- Upper of three tiers that keep vessels upright in a lift-out sample rack. The lowest tier bears their weight and centres the small tubes' tips, 59 mm below.
- Datum: the instrument's left front corner, x,y in mm.
- 52 tubes, 17 mm: thirteen a row, x from 59.5, pitch 24, y 72/98/124/150; mouths 115 mm above their seats, 15.4 mm wide inside. A 4 mm probe enters them.
- 8 tubes, 30 mm: x from 59.5, pitch 41, y 33.
- Rinse cup, 36 mm: 27.5,137. It lifts out upward with two hoses, 7 mm thick, leaving to the left from barbs whose hexagons are 8.1 mm across corners.
- Posts, 8 mm, M4: 30,26; 13,80; 71.5,162; 368,26; 368,90; 368,162.
- Room: x 0 to 410, y 0 to 180.
- Acid drips; hands lift the rack, up to 30 N, by it. 200 a year.

No vessel rests on this tier; it stops them leaning, and hands lift the rack by it. Flat 2 mm 5052 sheet, laser-cut, is enough, and powder coating keeps drips off the metal. Left square, the cut edges could cut the hands that lift the rack, and the coating would be thin on them. A brush deburring machine therefore breaks them by 0.3 mm on both faces, round the outline and the holes, before coating. The program leaves this small break off.

Each hole is 0.8 mm larger than its vessel. A small tube can then lean 0.4 mm here, or 0.4 × 115 / 59 = 0.8 mm at its mouth. The probe has 5.7 mm of room on each side, so that is harmless, and vessels drop in without care.

The cup's hoses would be trapped by a closed hole. Its 36.8 mm hole therefore opens to the left edge through a 10 mm notch, wide enough for the 7 mm hoses and the barbs' 8.1 mm hexagons.

The outline, 374 × 158 mm with 3 mm corners, leaves 10 mm behind the last row. The narrowest webs between tubes are 6.2 mm. Six 4.5 mm holes take the post screws; the one at the rear left sits between two tubes, where its post stays 4 mm from the holes.

The part in build123d (millimetres):

```python
"""Rack top."""

from build123d import *

CLEAR = {2: 2.2, 2.5: 2.7, 3: 3.4, 4: 4.5}
SHEET = 2
EDGE_BREAK = 0.3  # on all cut edges, both faces, before coating; it isn't drawn
RACK_X = 4
RACK_Y = 11
RACK_L = 374
RACK_D = 158
RACK_R = 3
POSTS = [(30, 26), (13, 80), (71.5, 162), (368, 26), (368, 90), (368, 162)]
FIRST_X = 59.5
TUBE_D = 17
TUBE_PITCH = 24
TUBE_ROWS = (72, 98, 124, 150)
BOTTLE_D = 30
BOTTLE_PITCH = 41
BOTTLE_ROW = 33
TUBES = [(FIRST_X + TUBE_PITCH * i, y) for y in TUBE_ROWS for i in range(13)]
BOTTLES = [(FIRST_X + BOTTLE_PITCH * i, BOTTLE_ROW) for i in range(8)]
CUP = (27.5, 137)
CUP_D = 36
VESSEL_PLAY = 0.8
BARB_WAY = 10
VESSEL_HOLES = [(TUBES, TUBE_D + VESSEL_PLAY), (BOTTLES, BOTTLE_D + VESSEL_PLAY)]
CUT = Mode.SUBTRACT


def profile(plane, corners, depth, r=0, mode=Mode.ADD):
    """A polygon extruded from a plane; its corners have radius r, or their own as a third number."""
    with BuildSketch(plane) as sketch:
        Polygon(*[c[:2] for c in corners], align=None)
        for u, v, radius in [(*c, r)[:3] for c in corners]:
            if radius:
                fillet(sketch.vertices().sort_by_distance((u, v, 0))[0], radius)
    extrude(sketch.sketch, depth, dir=plane.z_dir, mode=mode)


def level(z):
    return Plane.XY.offset(z)


def rack_plate(outline, holes):
    with BuildPart() as part:
        profile(level(0), outline, SHEET, RACK_R)
        with BuildSketch():
            for spots, d in [(POSTS, CLEAR[4])] + holes:
                with Locations(*spots):
                    Circle(d / 2)
        extrude(amount=SHEET, mode=CUT)
    return part.part


x0, x1, y0, y1, (x, y), half = RACK_X, RACK_X + RACK_L, RACK_Y, RACK_Y + RACK_D, CUP, BARB_WAY / 2
way_out = [(x0, y + half), (x, y + half), (x, y - half), (x0, y - half)]  # the rinse cup lifts out with its barbs and hoses

result = rack_plate([(x0, y0), (x1, y0), (x1, y1), (x0, y1), *way_out], VESSEL_HOLES + [([CUP], CUP_D + VESSEL_PLAY)])
```
